Cover for the battery and drive of a greenhouse tractor, taken off by hand for every charge. Positions: x forward from the rear axle, z up from the floor, y from the middle.

- Behind it stands the tower, front face at x 471.
- The side walls, outside at y ±215, end in an edge that curves down from (x 471, z 880) to (x 760, z 463), then straight to (1,115, 369) and level round the nose.
- Two rubber pads a side, at (535, 675) and (775, 476), faces at y ±221, steady it.
- An M6 knob holds it to a boss at x 1,216, z 384, y 0. A hook bonded inside its rear top edge holds the other end, under a ledge on the tower. The ledge is 200 mm wide, and the hood's top lies on it from (472, 998) to (496, 993).
- Two snap-in grips need 90 × 38 mm openings at (839, 717).
- The other contents reach z 985 up to x 495, 910 up to 550, 830 up to 792, 770 at 915, 650 at 1,076 and 600 at 1,150.
- Humid, up to 40 °C. 60 a year.

Sixty hoods a year do not repay an injection mould of this size. Green ABS sheet, vacuum-formed over a raised tool and trimmed on a router, needs one cheap tool and no paint. Plain ABS fades and turns brittle in daylight, so the sheet is ordered with an ASA cap layer on its outside.

The whole hood is one shell, 3 mm thick. Its top falls from z 1,001 to 925 and then slopes down to the nose, which leaves some 80 mm over the battery. Edges are rounded to 88 mm, the nose corners to 100 mm and the crown to 350 mm, so the sheet is not drawn thin over sharp corners. It still stretches: seen along its pull the hood covers some 0.4 m², and its skin measures some 0.95 m². For a wall of 3 mm on average the sheet must start at 3 × 0.95 / 0.4, or about 7 mm. The first hood's wall is to be measured at the grips and along the lower edge, where it comes out thinnest.

The shell leaves its tool in a direction tilted 40° forward from upright, and its sides have 2.6° of draft to that line. Once its hook is drawn forward it comes off the tractor the same way, and the sides free themselves from the pads at once.

The lower edge follows the side walls' curve with a 3 mm gap, which narrows to 2 mm at the tower. The knob's hole is 8 mm for its M6 stud.

The model, in FreeCAD:

```python
"""Hood."""

import math

import FreeCAD as App
import Part
from FreeCAD import Vector

KNEE_X = 387
KNEE_Z = 545
WALL_FRONT = 1115
HOOD_REAR, HOOD_FRONT, HOOD_LOW = 473, 1219, 372
HOOD_TOP, HOOD_CROWN, HOOD_BROW = 1001, (825, 925), 640
HOOD_HALF, HOOD_NOSE_HALF = 217, 122
HOOD_EDGE_R, HOOD_CORNER_R, HOOD_CROWN_R = 88, 100, 350
HOOD_WALL = 3
HOOD_PULL, HOOD_DRAFT = 40, 2.6  # the hood leaves its tool, and the tractor, this far from upright
SWEEP_TOP, SWEEP_LOW, SWEEP_R = 880, (760, 466), 430  # the curve where hood and side wall meet
HOOD_SLOPE = math.degrees(math.atan2(HOOD_TOP - HOOD_CROWN[1], HOOD_CROWN[0] - HOOD_REAR))
GRIP_AT, GRIP_TURN, GRIP_HOLE = (839, 717), 38, (90, 38)
KNOB_Z, KNOB_HOLE = 384, 8
STEER_X = 1010


def sin(angle):
    return math.sin(math.radians(angle))


def cos(angle):
    return math.cos(math.radians(angle))


def tan(angle):
    return math.tan(math.radians(angle))


SIDES = (1, -1)
PULL = Vector(sin(HOOD_PULL), 0, cos(HOOD_PULL))


def hood_side(s, inset=0):
    """The plane of the hood's left or right side."""
    normal = (Vector(0, s, 0) + PULL * tan(HOOD_DRAFT)).normalize()
    return Vector(WALL_FRONT, s * HOOD_HALF, HOOD_LOW) - normal * inset, normal


def trim(shape, point, normal):
    """Take away all that lies beyond a plane, on the side its normal points to."""
    beyond = Part.makeBox(4000, 4000, 2000, Vector(-2000, -2000, 0))
    beyond.Placement = App.Placement(point, App.Rotation(Vector(0, 0, 1), normal))
    return shape.cut(beyond)


def hood_form(inset):
    """The hood's closed shape, run out past its edges; with the wall as inset, its tool."""
    start = (100, HOOD_TOP + (HOOD_REAR - 100) * tan(HOOD_SLOPE))
    points = [(start[0], 0), (HOOD_FRONT, 0), (HOOD_FRONT, HOOD_BROW), HOOD_CROWN, start]
    profile = Part.Face(Part.makePolygon([Vector(x, 0, z) for x, z in points + points[:1]]))
    if inset:
        profile = profile.makeOffset2D(-inset, 2)
    profile.translate(Vector(0, -300, 0))
    form = profile.extrude(Vector(0, 600, 0))
    for s in SIDES:
        point, normal = hood_side(s, inset)
        form = trim(form, point, normal)
        corner = Vector(1, s, 0).normalize()
        form = trim(form, Vector(HOOD_FRONT, s * HOOD_NOSE_HALF, 0) - corner * inset, corner)
    form = form.Solids[0]

    crown = [e for e in form.Edges
             if e.BoundBox.YLength > 0.999 * e.Length and abs(e.CenterOfMass.x - HOOD_CROWN[0]) < 5]
    form = form.makeFillet(HOOD_CROWN_R - inset, crown)
    corners = [e for e in form.Edges
               if e.CenterOfMass.x > STEER_X and e.BoundBox.ZLength > 0.95 * e.Length]
    form = form.makeFillet(HOOD_CORNER_R - inset, corners)
    rim = [e for e in form.Edges
           if min(v.Z for v in e.Vertexes) > KNEE_Z and e.CenterOfMass.x > KNEE_X
           and (abs(e.CenterOfMass.y) > 50 or e.CenterOfMass.x > WALL_FRONT)]
    return form.makeFillet(HOOD_EDGE_R - inset, rim)


def hood_outline():
    points = [(HOOD_REAR, SWEEP_TOP), (HOOD_REAR, HOOD_TOP + 20), (HOOD_FRONT + 20, HOOD_TOP + 20),
              (HOOD_FRONT + 20, HOOD_LOW), (WALL_FRONT, HOOD_LOW), SWEEP_LOW]
    points = [Vector(x, -300, z) for x, z in points]
    low, top = points[-1], points[0]
    chord = top - low
    sagitta = SWEEP_R - math.sqrt(SWEEP_R**2 - (chord.Length / 2) ** 2)
    middle = (low + top) * 0.5 + Vector(-chord.z, 0, chord.x).normalize() * sagitta
    sweep = Part.Arc(low, middle, top).toShape()
    outline = Part.Wire(Part.makePolygon(points).Edges + [sweep])
    return Part.Face(outline).extrude(Vector(0, 600, 0))


def grip_hole():
    length, width = GRIP_HOLE
    opening = Part.makeBox(length, 600, width, Vector(-length / 2, -300, -width / 2))
    opening = opening.makeFillet(6, [e for e in opening.Edges if e.BoundBox.YLength > 599])
    opening.rotate(Vector(0, 0, 0), Vector(0, 1, 0), GRIP_TURN)
    opening.translate(Vector(GRIP_AT[0], 0, GRIP_AT[1]))
    return opening


hood = hood_form(0).cut(hood_form(HOOD_WALL))
hood = hood.common(hood_outline())
hood = hood.cut(Part.makeCylinder(KNOB_HOLE / 2, 20, Vector(HOOD_FRONT - 10, 0, KNOB_Z), Vector(1, 0, 0)))
hood = hood.cut(grip_hole())

result = hood
Part.show(result)
```
